On the tail of a servo motor's shaft, a nut clamps a resolver rotor toward the rear bearing, and something must carry that clamping force across the 10 mm between them at up to 3,000 rpm. The bearing's inner ring is 20 mm in the bore and about 28.6 mm over its shoulder, the resolver rotor is 32.4 mm outside and 12.7 mm in the bore, and the shaft between them is 12.68 mm in diameter. A fixed wall with a 38 mm bore surrounds the place; 1,000 are needed a year.

A plain ring does this job. It is turned from free-cutting steel bar and blackened against rust, which adds almost nothing to the length.

The length is 10 mm, because it sets where the resolver's rotor sits relative to its stator. The outside is 26 mm: large enough to bear on the inner ring outside its 20 mm bore, and small enough to stay off the bearing's shield and outer ring. It also leaves 6 mm to the fixed wall. The 12.8 mm bore slides over the shaft with 0.12 mm of play, so the ring stays nearly centred and the end faces alone carry the clamping force. Chamfers of 0.3 mm keep burrs off those faces, where one would tilt the resolver.

The part in build123d (millimetres):

```python
"""Resolver spacer."""

from build123d import *

FLANGE_T = 13
HOUSING_L = 269
BELL_AT = FLANGE_T + HOUSING_L
REAR_BEARING, REAR_BEARING_AT = (20, 47, 14), BELL_AT
WEB_Z = 18
WEB_T = 6
RESOLVER_AT = BELL_AT + WEB_Z + WEB_T
SPACER_D, SPACER_BORE = 26, 12.8
SPACER_L = RESOLVER_AT - REAR_BEARING_AT - REAR_BEARING[2]
outside = SPACER_D
bore = SPACER_BORE
length = SPACER_L
edge = 0.3

with BuildPart() as part:
    Cylinder(outside / 2, length, align=(Align.CENTER, Align.CENTER, Align.MIN))
    Hole(bore / 2)
    if edge:
        chamfer(part.edges().filter_by(GeomType.CIRCLE), edge)

result = part.part
```
